A capo's hinged arm has to follow its adjusting screw, so that it never flaps when the capo is off the guitar. This spring lifts it.

Datum: the hinge axis, X and Y square to it.
- The coil sits around a 2 mm hinge pin, in a round seat in the fixed frame, 3.6 mm across and 2.4 mm deep.
- One end bears in a frame slot that leaves the seat at -35° to X, 1.5 mm wide and 4.7 mm long.
- The other end leaves the seat through a lane in the frame's side, 0.8 mm deep and wider than its swing. It pushes up on a 2 mm pin in the arm at (-19.4, 2.5) mm, and may reach 21.5 mm from the axis.
- From there the arm swings 3.5° up and 17.2° down.
- The arm's weight gives 1.9 N mm; at least three times that is wanted throughout.
- Sweat; 50,000 a year.

Three times the arm's weight is about 6 N mm, from a coil that must fit a 3.6 mm seat. Stainless 301 wire of 0.5 mm, coiled on a wire former, does it.

The mean coil diameter is 2.9 mm when fitted. That leaves 0.1 to 0.2 mm around the pin and 0.1 mm in the seat, and an index of about 6 that coils without trouble. Just over three turns at a pitch of 0.55 mm take 2.2 mm of the seat's depth.

With about 30° of preload the moment is estimated at 7.5 to 13.5 N mm over the swing. The highest gives 32 x 13.5 / (π x 0.5³) = 1100 MPa in bending.

The short leg is 4 mm and lies in the frame's slot. The long leg is 21 mm, so it passes under the arm's pin with a little to spare. Closing the arm winds the coil tighter.

The program draws the spring as coiled, not as fitted. Coiled with the long leg just touching the arm's pin, it would have no preload: it would not lift the arm there, and would give only about 5 N mm with the arm fully down. So it is coiled with the long leg 30° further unwound, which makes 3.02 turns instead of 3.10, at a mean diameter of 2.98 mm that winds down to 2.9 mm when fitted. At 2.98 mm the coil still drops into the seat, with 0.06 mm all round; the long leg is then wound down into its lane and under the arm's pin.

CAD program (CadQuery, mm):

```python
"""Spring, drawn as coiled, not as fitted: fitting winds the long leg 30° further.

Z is the hinge axis. Turn the part by +55° about Z to bring it to the brief's X and Y.
PIVOT and ANCHOR are measured from another origin; only the span between them counts.
"""

import math
import cadquery as cq

PIN_D = 2
PIVOT, ANCHOR = cq.Vector(13.5, -6.4), cq.Vector(-5.9, -3.9)
WIRE_D = 0.5
FITTED_R = 1.45
COIL_PITCH = 0.55
COILS = 3
SHORT_LEG = 4
LONG_LEG = 21
SHORT_LEG_ANGLE = 145
PRELOAD = 30  # 0 draws the spring as fitted
SPAN = ANCHOR - PIVOT
LONG_LEG_ANGLE = math.degrees(
    math.atan2(SPAN.y, SPAN.x) + math.asin((FITTED_R + (PIN_D + WIRE_D) / 2) / SPAN.Length)
)
FITTED_WRAP = 360 * COILS + LONG_LEG_ANGLE - SHORT_LEG_ANGLE
WRAP = FITTED_WRAP - PRELOAD
COIL_R = FITTED_R * FITTED_WRAP / WRAP  # the same wire in fewer turns
COIL_L = COIL_PITCH * WRAP / 360
SHORT_DIR = cq.Vector(0, -1, 0)
LONG_DIR = cq.Vector(-math.sin(math.radians(WRAP)), math.cos(math.radians(WRAP)), 0)

coil = cq.Wire.makeHelix(COIL_PITCH, COIL_L, COIL_R).mirror("XY")
coil_start = cq.Plane(
    origin=(COIL_R, 0, 0),
    xDir=(1, 0, 0),
    normal=(0, 2 * math.pi * COIL_R, -COIL_PITCH),
)
spring = cq.Workplane(coil_start).circle(WIRE_D / 2).sweep(coil, isFrenet=True)

short_end = spring.faces(">Z").val()
long_end = spring.faces("<Z").val()
short_leg = cq.Solid.extrudeLinear(short_end, SHORT_DIR * SHORT_LEG)
long_leg = cq.Solid.extrudeLinear(long_end, LONG_DIR * LONG_LEG)

result = spring.union(cq.Workplane(obj=short_leg)).union(cq.Workplane(obj=long_leg))
```
